The gripping end of a robot finger, 450 a year. x runs along the finger, y from the pad side (minus) to the back.

- It sits for good on a metal core. Up to x 9.5 mm the core is bare, 19.5 mm wide, y −9.5 to 8, with 3 mm corners. A strip at the back, beyond y 4.5, goes on to x 13.5. From x 9.5 a tongue 12 mm wide continues: y −6 to 4.5 up to x 19, then −0.5 to 4.5 up to x 27.5. Two 2.5 mm holes cross it, at (15, −1) and (23, 2).
- It presses with up to 30 N and must hold smooth parts by friction.
- Three tips close on one point, 120° apart, and should pinch a 12 mm rod near their ends.
- Clean, dry room.

Friction and a soft touch call for silicone. I press and cure it over the primed core in a small mould that parts at the core's front shoulder, x 9.5 and at the back 13.5, where the tip continues the core's outline without a step. The silicone also fills the two cross holes, so it stays on even if the bond lets go.

Three tips at 120° with square corners touch each other when the pad is half a width divided by tan 60° from the centre. At the full 19.5 mm they would stop at an 11.3 mm rod. The 3 mm corners bring that down to about 9 mm, so the 12 mm rod has about 3 mm to spare. For more room at its end, the tip also narrows to 16 mm at x 29.8 and ends rounded at x 31.9.

The pad side slopes back from x 16, following the step in the tongue. That keeps about 3 to 8 mm of silicone under the pad: enough to give round a part, while the metal behind still backs the 30 N.

The part in CadQuery (millimetres):

```python
"""Fingertip."""

import cadquery as cq

TIP_Y = (-9.5, 8)
TIP_W = 19.5
TIP_CORNER = 3
CORE_FRONT, CORE_BACK, CORE_STEP_Y = 9.5, 13.5, 4.5
TONGUE_W, TONGUE_STEPS, TONGUE_HOLES, TONGUE_HOLE_D = 12, ((19, -6), (27.5, -0.5)), ((15, -1), (23, 2)), 2.5
TIP_ROWS = (  # x, pad side, back, width, corner radius
    (13.5, -9.5, 8, 19.5, 3), (16, -9.5, 8, 19.5, 3), (18.5, -9.1, 8, 19.4, 3), (21, -7.9, 8, 19.1, 3), (23.5, -6.3, 7.9, 18.6, 3),
    (26, -4.6, 7.8, 18, 3), (28, -3.3, 7.6, 17.2, 3), (29.8, -2, 7.2, 16, 3), (31.1, -0.7, 6.5, 14.2, 2.8), (31.9, 0.8, 5.3, 11.6, 2.1))


def block(x, y, z):
    return cq.Workplane("XY", origin=(sum(x) / 2, sum(y) / 2, sum(z) / 2)).box(x[1] - x[0], y[1] - y[0], z[1] - z[0])


def span(width, middle=0):
    return middle - width / 2, middle + width / 2


def panel(x, front, back, width, corner):
    """A rounded outline square to the finger."""
    low, high = span(width)
    wire = cq.Wire.makePolygon(
        [cq.Vector(x, y, z) for y, z in ((front, low), (back, low), (back, high), (front, high))], close=True)
    return wire.fillet2D(corner, wire.Vertices())


def tip_section():
    """The straight part of the tip, from the front of the core step to its back."""
    return block((CORE_FRONT, CORE_BACK), TIP_Y, span(TIP_W)).edges("|X").fillet(TIP_CORNER)


def make_tip_core():
    """The part of the core that the silicone surrounds."""
    core = (
        tip_section()
        .cut(block((CORE_FRONT - 1, CORE_BACK + 1), (TIP_Y[0] - 1, CORE_STEP_Y), span(2 * TIP_W)))
        .union(block((CORE_FRONT, CORE_BACK), (TONGUE_STEPS[0][1], CORE_STEP_Y), span(TONGUE_W)))
        .edges("|X")
        .edges(cq.selectors.BoxSelector(
            (CORE_FRONT, CORE_STEP_Y - 0.1, -TONGUE_W / 2 - 0.1),
            (CORE_BACK, CORE_STEP_Y + 0.1, TONGUE_W / 2 + 0.1)))
        .fillet(2.1)
    )
    for end, front in TONGUE_STEPS:
        core = core.union(block((CORE_FRONT, end), (front, CORE_STEP_Y), span(TONGUE_W)))
    holes = (
        cq.Workplane("XY", origin=(0, 0, -TONGUE_W / 2))
        .pushPoints(TONGUE_HOLES)
        .circle(TONGUE_HOLE_D / 2)
        .extrude(TONGUE_W)
    )
    return core.cut(holes)


def tip_skin():
    """The outside of core and silicone together."""
    loft = cq.Solid.makeLoft([panel(*row) for row in TIP_ROWS])
    return cq.Workplane(obj=loft).union(tip_section())


def make_fingertip():
    return tip_skin().cut(make_tip_core())


result = make_fingertip()
```
